Four of these hooks hold an engine by its lifting eyes, DIN 580 M16, with a ring of 14 mm section. Each hangs from a chain link of 8 mm wire that is closed through it for good, and is hardened in one batch with that chain, which is of boron steel. The load is up to 3.94 kN. A sprung latch closes the mouth. From the middle of the hook's upper eye, its 4 mm rivet lies 22 mm down and 8.2 mm towards the mouth; the latch meets the inside of the tip about 28 mm from the rivet's axis. The latch's two spring coils leave 4.8 mm between them for the hook. 40,000 a year.

A hook must bend before it breaks, so I drop forge it, with the grain following the curve, and use the chain's own boron steel so that one temper suits both.

The seat is 21 mm across, room for a 14 mm ring to tilt. The back is deepest where the load bends it most: about 21 × 12 mm, 20 mm from the load's line, as the seat's middle lies 3.3 mm towards the tip and the hook swings until eye and seat line up. That is 3.94 kN × 20 mm = 79 N m. On the rounded section's 610 mm³ it makes 130 MPa; the curve raises this about 1.55 times on the inside of the bend, and the direct pull adds 19 MPa: roughly 220 MPa. Towards the tip the section thins.

The closed eye has 8 mm section and a 14 mm bore for the 8 mm link. As a ring it sees 3.94 kN × 11 mm / π = 14 N m, about 275 MPa on a straight bar; its tighter curve raises this about 1.37 times on the inside, where the link presses, to roughly 375 MPa in compression, more than the back.

The latch's boss is 4 mm thick, to fit between the coils, and a web ties it to the shank. Everything is rounded or drafted from one parting plane. Only the 4.2 mm rivet hole is drilled.

The part in CadQuery (millimetres):

```python
"""Hook."""

import math

import cadquery as cq

EYE_R, EYE_WIRE, FORGE_DRAFT = 11, 8, 7
HOOK_SECTIONS = [
    ((10, -8), (-11.8, -8), 4.5), ((7, -11.5), (-10.8, -11.5), 7.5), ((4.3, -15.5), (-11.6, -15.5), 9.5),
    ((2.7, -22), (-14, -20.5), 11), ((1.3, -33), (-18, -28), 11.5), ((-3.3, -42.5), (-23, -36.5), 12),
    ((-6.9, -50), (-27.7, -48), 12), ((-7, -58), (-27.5, -63.5), 12), ((-3.3, -63.5), (-16.5, -80), 12),
    ((3.3, -65.5), (3.3, -87), 12), ((10, -63.5), (21, -80), 11.5), ((15, -57), (29.5, -65.5), 10.5),
    ((18.8, -49.5), (31, -54), 9), ((22.5, -43.8), (31.5, -47.3), 7.2), ((26.3, -39.5), (32.3, -41.7), 5.5)]
SECTION_SHAPE = [(0, 0), (0.04, 1.1), (0.1, 1.2), (0.8, 1), (0.97, 0.8), (1, 0)]  # a rounded trapezoid, drafted from the parting
PIVOT, BOSS_R, WEB_TOP, WEB_BACK = (8.2, -22), 4, -10, -2
RIVET_HOLE = 4.2
BOSS_T = 4
drilled = True

x, y = PIVOT
sections = []
for inner, outer, thick in HOOK_SECTIONS:
    across = cq.Vector(*outer) - cq.Vector(*inner)
    plane = cq.Plane(cq.Vector(*inner), across, across.cross(cq.Vector(0, 0, 1)))
    upper = [(u * across.Length, v * thick / 2) for u, v in SECTION_SHAPE]
    lower = [(u, -v) for u, v in reversed(upper)]
    sections.append(cq.Workplane(plane).bezier(upper).bezier(lower).wire().val())
hook = cq.Workplane(obj=cq.Solid.makeLoft(sections))

# the last section's upper half, turned into a rounded tip
tip = cq.Workplane(plane).bezier(upper).close().revolve(180, (0, 0), (-1, 0))

eye = (
    cq.Workplane("YZ")
    .center(EYE_R, 0)
    .circle(EYE_WIRE / 2)
    .revolve(360, (-EYE_R, 0), (-EYE_R, 1))
)

# the latch's boss and its web up to the eye
boss_end = math.radians(25)
boss = (
    cq.Workplane("XY")
    .moveTo(WEB_BACK, y - BOSS_R)
    .lineTo(x, y - BOSS_R)
    .tangentArcPoint((x + BOSS_R * math.cos(boss_end), y + BOSS_R * math.sin(boss_end)), relative=False)
    .lineTo(x - 0.5, WEB_TOP)
    .lineTo(WEB_BACK, WEB_TOP)
    .close()
    .extrude(BOSS_T / 2, both=True, taper=FORGE_DRAFT)
)

hook = hook.union(tip).union(eye).union(boss)
if drilled:
    hook = hook.cut(cq.Workplane("XY").moveTo(x, y).circle(RIVET_HOLE / 2).extrude(BOSS_T, both=True))

result = hook
```
